The two ends of an open toothed belt meet in a clamp under a printer's table, and this part presses them into it from the toothed side, inside the belt's loop. The belt is 6 mm wide with a 2 mm pitch, teeth 0.7 mm high and a band 0.64 mm thick. Measured from the belt's centre line and the clamp's middle, the clamp is 28 mm long, has M3 threads 10 mm to either side and 5.3 mm above the belt's centre, and a ledge from 3.3 mm upward that stands 0.55 mm proud of the belt's seat. The table is 8.7 mm above the belt's centre and the deck 7.2 mm below, the belt's other run leaves 11 mm behind, the pull peaks at 60 N, and one goes into each of 200 machines a year.

Friction alone is a poor hold on a belt, so this plate carries the belt's own tooth form: fourteen grooves at 2 mm pitch, seven for each end. At 60 N that is under 9 N a tooth.

The grooves are 1.3 mm wide and 0.75 deep, so the teeth don't bottom. The plate seats on the clamp's ledge and leaves 0.55 mm for a 0.64 mm band. The belt is squeezed by 0.09 mm however hard the screws are pulled.

I mill it from aluminium flat bar. The grooves run right across, so the cutter runs out at both sides. At 3 mm thick, 2.25 mm is left under the grooves, and the screw heads stay well clear of the belt's other run. The 3.4 mm holes miss the belt's edge by 0.6 mm. The plate goes 4 mm below the belt's centre and 8.3 above it, which clears both deck and table.

CAD program (build123d, mm):

```python
"""Toothed plate. The belt's centre line runs along X through the origin, at the clamp's middle; -Y points up to the table, and the grooved face z = 0 seats on the clamp's ledge."""

from build123d import *

CLEAR = {2: 2.4, 2.5: 2.9, 3: 3.4, 4: 4.5, 5: 5.5, 6: 6.6}
BELT_PITCH = 2
GROOVE_W, GROOVE_DEPTH, GROOVE_R = 1.3, 0.75, 0.5  # GT2
CLAMP_L = 28
CLAMP_LIP = 4
CLAMP_HEEL = 8.3
TOOTHED_PLATE_T = 3
CLAMP_SCREWS = [(-10, -5.3), (10, -5.3)]
UP = (0, 0, 1)
UNDER = (Align.CENTER, Align.CENTER, Align.MAX)
CUT = Mode.SUBTRACT


def level(spots, z, x=0, y=0):
    """A flat pattern about (x, y), at the height z."""
    return [(x + s[0], y + s[1], z) for s in spots]


def facing(spot, way):
    return Location(Plane(spot, z_dir=way))


def slab(x0, x1, y0, y1, z0, z1, mode=Mode.ADD):
    with Locations((x0, y0, z0)):
        Box(x1 - x0, y1 - y0, z1 - z0, align=Align.MIN, mode=mode)


def drill(spots, d, depth, face=UP):
    """Plain holes into the face that looks that way."""
    with Locations(*[facing(s, face) for s in spots]):
        Cylinder(d / 2, depth, align=UNDER, mode=CUT)


def belt_grooves():
    """Grooves for the belt's teeth, across the face z = 0."""
    with BuildSketch(Plane.XZ) as grooves:
        with Locations((0, -GROOVE_DEPTH)), GridLocations(BELT_PITCH, 0, CLAMP_L // BELT_PITCH, 1):
            RectangleRounded(GROOVE_W, 3, GROOVE_R, align=(Align.CENTER, Align.MIN))
    extrude(grooves.sketch, CLAMP_L, both=True, mode=CUT)


with BuildPart() as plate:
    slab(-CLAMP_L / 2, CLAMP_L / 2, -CLAMP_HEEL, CLAMP_LIP, -TOOTHED_PLATE_T, 0)
    belt_grooves()
    drill(level(CLAMP_SCREWS, 0), CLEAR[3], TOOTHED_PLATE_T)

result = plate.part
```
